Plant water has to carry 500 W out of a round aluminium pump body, 272 mm across. The line lies in the body's flat underside, flush with it, in a groove that will be cut to suit. It is bedded there in 0.25 mm of aluminium-filled epoxy, which passes 35 W/K.

Take the underside's centre as datum, z up. Keep clear of M5 screws on radius 68 and stay under a cover that ends at radius 90. M12 legs stand on radius 105 at 45° and 135°. An outlet port fills the side at 90°, so the two ends leave at 62° and 118°. There they enter brass elbows with 10.1 mm holes, 5 mm deep. The first end points 63° below level and stops at radius 141, z -12; the second points 30° below and stops at radius 142, z -1.

Flow is 2 l/min at 3 bar, and the body runs at up to 80 °C. 400 a year.

The elbows fix a 10 mm outside diameter. I use 304 tube with a 1.5 mm wall, since plant water is of unknown quality and the ends are brazed. The 7 mm bore carries 2 l/min at 0.87 m/s, and 3 bar stresses the wall by less than 1 MPa.

Heat passes along the length in the groove, so the pipe makes one long hoop at radius 80, through 259°. There it clears the M5 screws by 4.5 mm and stays 5 mm inside the cover's edge.

A single piece avoids joints under the pump. Every tight bend has a 20 mm radius, twice the diameter, so the tube keeps its round section. Straights of 20 mm between hoop and knees give the bender something to grip. Each end runs out radially, dips to its set angle and finishes with 7 mm straight, of which 5 mm enters the elbow. The developed length is about 540 mm.

The part in OpenSCAD (millimetres):

```openscad
// Cooling pipe.

$fn = 96;

OUTLET_AT = 90;
WATER_SPREAD = 28;
PIPE_D = 10;
PIPE_WALL = 1.5;
PIPE_R = 80;
PIPE_BEND = 20;
PIPE_GRIP = 20;
PIPE_TAIL = 7;
// each end: [at, reach, dip]
PIPE_ENDS = [[OUTLET_AT - WATER_SPREAD, 120, 63],
             [OUTLET_AT + WATER_SPREAD, 126, 30]];
PIPE_KNEE = sqrt(pow(PIPE_R + PIPE_BEND, 2) + pow(PIPE_GRIP, 2) - pow(PIPE_BEND, 2));  // where the pipe's radial runs begin
PIPE_LEAD = atan2(PIPE_BEND, PIPE_KNEE) + atan2(PIPE_GRIP, PIPE_R + PIPE_BEND);

BEND_STEPS = 24;
HOOP_STEPS = 180;

function polar(r, angle, z = 0) = [r * cos(angle), r * sin(angle), z];

// The path is a list of stations: [point, heading, pitch].

// The pipe's level part: in from one end, round the body's underside and out to the other.
function pipe_loop(z = PIPE_D / 2) =
    let (first = PIPE_ENDS[0][0], last = PIPE_ENDS[1][0],
         start = first - PIPE_LEAD, stop = last + PIPE_LEAD,
         turn = 90 - PIPE_LEAD,
         sweep = 360 - (stop - start),
         knee_in = polar(PIPE_R + PIPE_BEND, start, z) + polar(PIPE_GRIP, start + 90),
         knee_out = polar(PIPE_R + PIPE_BEND, stop, z) + polar(PIPE_GRIP, stop - 90))
    [
        for (i = [0 : BEND_STEPS])
            let (a = first + 90 + turn * i / BEND_STEPS)
            [knee_in + polar(PIPE_BEND, a), a + 90, 0],
        for (i = [0 : HOOP_STEPS])
            let (a = start - sweep * i / HOOP_STEPS)
            [polar(PIPE_R, a, z), a - 90, 0],
        for (i = [0 : BEND_STEPS])
            let (a = stop + 180 + turn * i / BEND_STEPS)
            [knee_out + polar(PIPE_BEND, a), a + 90, 0]
    ];

// A point on an end's last bend, a degrees down, or further along its tangent.
function pipe_tail(end, a, along = 0) =
    polar(end[1] + PIPE_BEND * sin(a) + along * cos(a), end[0],
          PIPE_D / 2 - PIPE_BEND + PIPE_BEND * cos(a) - along * sin(a));

function pipe_path() =
    let (first = PIPE_ENDS[0], last = PIPE_ENDS[1])
    [
        [pipe_tail(first, first[2], PIPE_TAIL), first[0] + 180, first[2]],
        for (i = [BEND_STEPS : -1 : 0])
            let (a = first[2] * i / BEND_STEPS)
            [pipe_tail(first, a), first[0] + 180, a],
        each pipe_loop(),
        for (i = [0 : BEND_STEPS])
            let (a = last[2] * i / BEND_STEPS)
            [pipe_tail(last, a), last[0], -a],
        [pipe_tail(last, last[2], PIPE_TAIL), last[0], -last[2]]
    ];

// A circle of points square to the path at a station.
function ring(station, r) =
    let (heading = station[1], pitch = station[2],
         side = polar(1, heading - 90),
         up = polar(-sin(pitch), heading, cos(pitch)))
    [for (k = [0 : $fn - 1])
        station[0] + r * (cos(360 * k / $fn) * side + sin(360 * k / $fn) * up)];

// The skin runs along the outside, then back through the bore.
module tube(path, r, wall) {
    n = len(path);
    rings = 2 * n;
    points = [
        for (i = [0 : n - 1]) each ring(path[i], r),
        for (i = [n - 1 : -1 : 0]) each ring(path[i], r - wall)
    ];
    faces = [
        for (i = [0 : rings - 1], k = [0 : $fn - 1])
            let (j = (i + 1) % rings, m = (k + 1) % $fn)
            [i * $fn + k, i * $fn + m, j * $fn + m, j * $fn + k]
    ];
    polyhedron(points = points, faces = faces, convexity = 6);
}

tube(pipe_path(), PIPE_D / 2, PIPE_WALL);
```
